Nine copper terminal bars in our three-pole 400 A disconnector stand on edge above insulating rails. This piece carries one bar on its rail; we need 54,000 a year.

Datum is the rail's seat, centred on its M6 screw, which comes up from below and ends 7.8 mm above the seat. The seat measures 30 mm across the bar's faces and 26.2 mm along the bar, between two ribs 2.5 mm high. These must keep the bar aimed along its pole. The bar is 4 mm thick and its lower edge is 16.75 mm up. It has 3.2 mm holes on the centreline at 22.5 and 38 mm, and one 4 mm to the side at 30.5 mm.

Closing dry contacts takes 29 N m a pole, which can pull a hinge bar off its rail with 29/0.044 + 29/0.111, about 920 N. Blade lips pass above: end by 43 mm, and above 41 mm stay within 4.5 mm of the bar's mid-plane. Indoor cabinet.

A thin bar on edge needs a wide foot, and the screw needs thread where it comes up from below. One strip of 2 mm DC01 gives both. Its flat sole is 20 mm wide, 29 mm over the bends. From there two flanks lean in at 35° to legs 4 mm apart, which hold both faces of the bar. Sole and flanks make a triangle, so a side force on the bar pushes one flank and pulls the other.

The strip is 26 mm wide and has 0.2 mm of play between the ribs, so tightening the screw can't turn the bar out of line. A drawn collar makes the M6 thread 4 mm long, four turns where the bare sheet would give two. At 920 N the thread sees only 920/(π × 6 × 4) = 12 MPa.

The legs take two rivets, and a pip in one leg is staked into the third hole. The lower bends turn through 145°, back over the sole, so a multi-slide wraps the strip round a mandrel. Zinc plating suits the indoor cabinet.

The part in build123d (millimetres):

```python
"""Stirrup."""

import math
from build123d import *

PLATE_D = 15
RIVET_HOLE = 3.2
SEAT_H = 26.5
STIRRUP_W, STIRRUP_H, STIRRUP_T, STIRRUP_R = 26, 42.5, 2, 2.5
STIRRUP_SOLE, STIRRUP_SLOPE, STIRRUP_CROWN = 20, 35, 3
PIP_AT, PIP_D, PIP_H = (-4, 72), 3.2, 0.8  # staked into a hole of the bar as the rivets are set
NECK_D, NECK_H = 6, 2  # drawn collar in the sole, tapped M6
SEAT_Y = PLATE_D + SEAT_H
BAR_T = 4
POST_RIVETS = (64, 79.5)
UP = (Align.CENTER, Align.CENTER, Align.MIN)


def strip(corners, radii, thickness):
    """The section of a bent strip, from the corners of its middle line and its inside radii."""
    with BuildSketch() as section:
        with BuildLine():
            FilletPolyline(corners, radius=[r + thickness / 2 for r in radii])
        trace(line_width=thickness)
    return section.sketch


def stirrup_line():
    """Corners of the middle line from the sole to the top of one leg."""
    slope, leg = math.radians(STIRRUP_SLOPE), (BAR_T + STIRRUP_T) / 2
    heel = STIRRUP_SOLE / 2 + (STIRRUP_R + STIRRUP_T / 2) / math.tan(slope / 2)
    return [(heel, STIRRUP_T / 2), (leg, STIRRUP_T / 2 + (heel - leg) * math.tan(slope)), (leg, STIRRUP_H)]


staked = True

half = stirrup_line()
with BuildPart() as stirrup:
    with BuildSketch(Plane.XZ):
        add(strip([(-x, z) for x, z in half[::-1]] + half, [STIRRUP_R] * 4, STIRRUP_T))
    extrude(amount=STIRRUP_W / 2, both=True)
    with BuildSketch(Plane.YZ):
        with BuildLine():
            shoulder = STIRRUP_H - STIRRUP_CROWN
            Polyline((-STIRRUP_W / 2, shoulder), (-STIRRUP_W / 2, 0), (STIRRUP_W / 2, 0), (STIRRUP_W / 2, shoulder))
            ThreePointArc((STIRRUP_W / 2, shoulder), (0, STIRRUP_H), (-STIRRUP_W / 2, shoulder))
        make_face()
        with Locations([(0, y - SEAT_Y) for y in POST_RIVETS]):
            Circle(RIVET_HOLE / 2, mode=Mode.SUBTRACT)
    extrude(amount=STIRRUP_SOLE, both=True, mode=Mode.INTERSECT)
    Cylinder((NECK_D + STIRRUP_T) / 2, STIRRUP_T + NECK_H, align=UP)
    Cylinder(NECK_D / 2, STIRRUP_T + NECK_H, align=UP, mode=Mode.SUBTRACT)
    if staked:
        for x, mode in ((BAR_T / 2, Mode.ADD), (BAR_T / 2 + STIRRUP_T, Mode.SUBTRACT)):
            with BuildSketch(Plane.YZ.offset(x)):
                with Locations((PIP_AT[0], PIP_AT[1] - SEAT_Y)):
                    Circle(PIP_D / 2)
            extrude(amount=-PIP_H, mode=mode)

result = stirrup.part
```
